Needed: a hub that fixes a rear wheel to the solid end of a small race car's axle. Distances are in mm along the axle from the car's centre.

- Axle: 5.99 diameter, hardened steel, ending at 62. It has a flat 0.5 deep and 8 long, centred at 44.
- A ball bearing's outer face is at 35. Its inner ring is 8.2 outside; the outer ring stands still and must not be rubbed.
- The wheel has a 13.1 bore and a 3 mm web whose inner face is at 62. Three M3 screws hold it from outside, on 10.5 radius.
- The tyre's middle is at 74. It pushes up with as much as 33 N, and the drive reaches 0.2 N m.
- The wheel must run true, and the hub must come off the axle for service.
- One piece a year.

The tyre's load sits beyond the axle's end, so the hub must not rock. Its bore is 6.02 mm, only 0.03 mm over the axle, which fills 26.9 mm of its length.

An M3 set screw at 44 presses on the axle's flat. If the hub tries to turn, the flat pushes on the edge of the screw's 2 mm point, 1 mm off the axle's centre line. At 0.2 N m that is roughly 200 N, which an M3 thread bears easily, so it holds by shape and not by friction alone. Loosened, it lets the hub slide off. The 15 mm barrel gives it 4.5 mm of thread.

At the inner end an 8 mm boss, 0.7 mm long, starts 0.1 mm from the bearing. It can touch only the inner ring.

The wheel is centred on a 13 mm spigot, 2.5 mm long, and lies against a 27 mm flange. The flange is 6 mm thick, tapped through for the three screws.

Aluminium 6061 keeps it light and is quick to turn. Spigot, wheel face and bore are cut in one chucking, so the wheel runs true.

The part in OpenSCAD (millimetres):

```openscad
// Left hub.

$fn = 96;
eps = 0.01;

LEAD_IN = 0.3;
POD_IN = 29;
POD_T = 6;
POD_OUT = POD_IN + POD_T;
AXLE_D = 6;
HUB_FROM = POD_OUT + 0.1;
HUB_BOSS_D = 8;
HUB_BOSS_L = 0.7;
AXLE_FLAT_AT = 44;
HUB_BARREL_D = 15;
HUB_FLANGE_D = 27;
HUB_FLANGE_T = 6;
HUB_FACE = 62;
SPIGOT_D = 13;
SPIGOT_L = 2.5;
HUB_SCREWS = 3;
HUB_SCREW_R = 10.5;

// From the barrel to the end of the spigot that centres the wheel.
function hub_outside() =
    let (end = HUB_FACE + SPIGOT_L)
    [
        [HUB_BARREL_D / 2, HUB_FACE - HUB_FLANGE_T],
        [HUB_FLANGE_D / 2, HUB_FACE - HUB_FLANGE_T],
        [HUB_FLANGE_D / 2, HUB_FACE],
        [SPIGOT_D / 2, HUB_FACE],
        [SPIGOT_D / 2, end - LEAD_IN],
        [SPIGOT_D / 2 - LEAD_IN, end]
    ];

LEFT_HUB_BORE = AXLE_D + 0.02;

bore = LEFT_HUB_BORE / 2;

module hub() {
    difference() {
        rotate_extrude()
            polygon(concat(
                [
                    [bore, HUB_FROM],
                    [HUB_BOSS_D / 2, HUB_FROM],
                    [HUB_BOSS_D / 2, HUB_FROM + HUB_BOSS_L],
                    [HUB_BARREL_D / 2, HUB_FROM + HUB_BOSS_L]
                ],
                hub_outside(),
                [[bore, HUB_FACE + SPIGOT_L]]
            ));

        for (i = [0 : HUB_SCREWS - 1])
            rotate([0, 0, i * 360 / HUB_SCREWS])
                translate([HUB_SCREW_R, 0, HUB_FACE - HUB_FLANGE_T - eps])
                    cylinder(r = 1.5, h = HUB_FLANGE_T + 2 * eps); // M3

        translate([0, 0, AXLE_FLAT_AT])
            rotate([0, 90, 0])
                cylinder(r = 1.5, h = HUB_BARREL_D); // M3
    }
}

hub();
```
